Cables enter a robot's forearm through the middle of an oil-filled gear case. This part leads them through and keeps the oil out; 1,200 are made a year. It turns with the gear wheel, up to 300° each way at 150°/s. From the forearm's rear face, going backward, the wheel's 60 mm bore spans 2.4 to 22 mm and is the only place that can hold the part. The case cover has a 64 mm passage from 113 to 121 mm, a lip seal for a 60 mm shaft from 121 to 129 mm, and its outer face at 130 mm. The seal is pushed on last, over the part's end. Beyond the cover 20 mm are free. The cable plugs, about 20 mm across, are drawn through.

The wheel and the seal both want 60 mm, so one straight diameter serves both. I turn the piece from C45 tube and grind the outside to 60.06 mm. In the wheel's bore that is a press fit, which holds the part and keeps oil from creeping past. Under the seal it is a smooth running face. At 150°/s the surface moves at only 0.08 m/s, so the steel needn't be hardened.

The length is 134 mm. It starts level with the forearm's face and ends 5 mm past the seal, so the lip never runs near the edge. The seal goes on lip first, which wants a slope of 15 to 30° that starts at about 56 mm. A 1.5 mm chamfer, as on the other edges, would be too steep, at 45°, and would start at 57 mm, so it could nick the lip. The outer chamfer at this end is therefore 2 mm deep and 4 mm long (27°), which still leaves 1 mm of straight face behind the seal. The 50 mm bore passes the plugs easily and leaves a 5 mm wall, stiff enough to run true from its one seat.

The part in CadQuery (millimetres):

```python
"""Cable tube, along Z: the forearm's rear face is at z = -150, and backward is toward -Z."""

import cadquery as cq

CASE_BACK = -280
TUBE_REAR = -150
SNOUT_D = 60

start = CASE_BACK - 4
r = (SNOUT_D + 0.06) / 2
bore = 50
chamfer = 1.5

# A half section (radius, level)
SNOUT = [
    (bore / 2, start + chamfer),
    (bore / 2 + chamfer, start),
    (r - 2, start),
    (r, CASE_BACK),  # a slope of 27 degrees, over which the seal's lip slides on
    (r, TUBE_REAR - chamfer),
    (r - chamfer, TUBE_REAR),
    (bore / 2 + chamfer, TUBE_REAR),
    (bore / 2, TUBE_REAR - chamfer),
]

result = cq.Workplane("XZ").polyline(SNOUT).close().revolve(360, (0, 0), (0, 1))
```
